In a robot's upper arm, a motor carriage slides up and down on this upright rod in two plain bushes, 40 mm apart over their ends and bought to suit the rod. The rod hangs from a plate, with 6 mm of its length seated in it, and ends 146 mm below the plate's underside, where it carries a small foot. An M4 screw through the plate reaches 8 mm into its upper end, and one through the foot 9 mm into its lower end. Ten are needed a year for two places: in one, the carriage pushes sideways with up to 57 N, centred 123 mm below the plate, while a neighbour steadies the foot with 35 N, 160 mm below the plate; in the other, a cord draws carriage and foot together upward with 145 N, along a line that passes the plate 13 mm off the rod's axis. The room is dry.

The rod must be straight, smooth and stiff, and nothing about it needs machining along its length. I take 6 mm bright 304 stainless bar, sawn to 146 + 6 = 152 mm. It slides in the bushes as drawn and doesn't rust.

With the foot steadied, the moment at the plate is 57 × 123 − 35 × 160 = 1,400 N mm. The offset cord gives more, 145 × 13 = 1,900 N mm, or about 110 MPa where the rod's end is tapped. Stiffness decides the diameter: a 5 mm rod would bend 2.1 times as far and let the carriage lean.

Both ends get the same M4 thread, 10.5 mm deep, so the rod has no wrong way up and one piece serves both places. A 0.3 mm chamfer at each end leads it into its seat and spares the bushes.

The part in CadQuery (millimetres):

```python
"""Guide rod. Origin in the middle of its lower end, Z up.
MOUNT and GUIDE_END are heights above the elbow axis, which lies 160 mm below the plate's underside."""

import cadquery as cq

MOUNT = 170  # mounting face above the elbow axis
PITCH = {2: 0.4, 2.5: 0.45, 3: 0.5, 4: 0.7, 5: 0.8, 12: 1}
LEAD_IN = 0.3
PLATE_T = 10
PLATE_SEAT = 6  # depth of the rods' seats
ROD_D = 6
GUIDE_END = 14
ROD_TOP = MOUNT - PLATE_T + PLATE_SEAT
ROD_TAP = {3: 8, 4: 10.5}  # thread depth in the rods' ends


def core_depth(d, depth):
    return depth + 2 * PITCH[d]


def tapped(body, end, d, depth):
    """A blind thread, with its core hole running on."""
    body = body.faces(end).workplane().hole(d, depth)
    return body.faces(end).workplane().hole(d - PITCH[d], core_depth(d, depth))


d = ROD_D
length = ROD_TOP - GUIDE_END
thread = 4

rod = cq.Workplane("XY").circle(d / 2).extrude(length).edges("%CIRCLE").chamfer(LEAD_IN)
for end in ("<Z", ">Z"):
    rod = tapped(rod, end, thread, ROD_TAP[thread])

result = rod
```
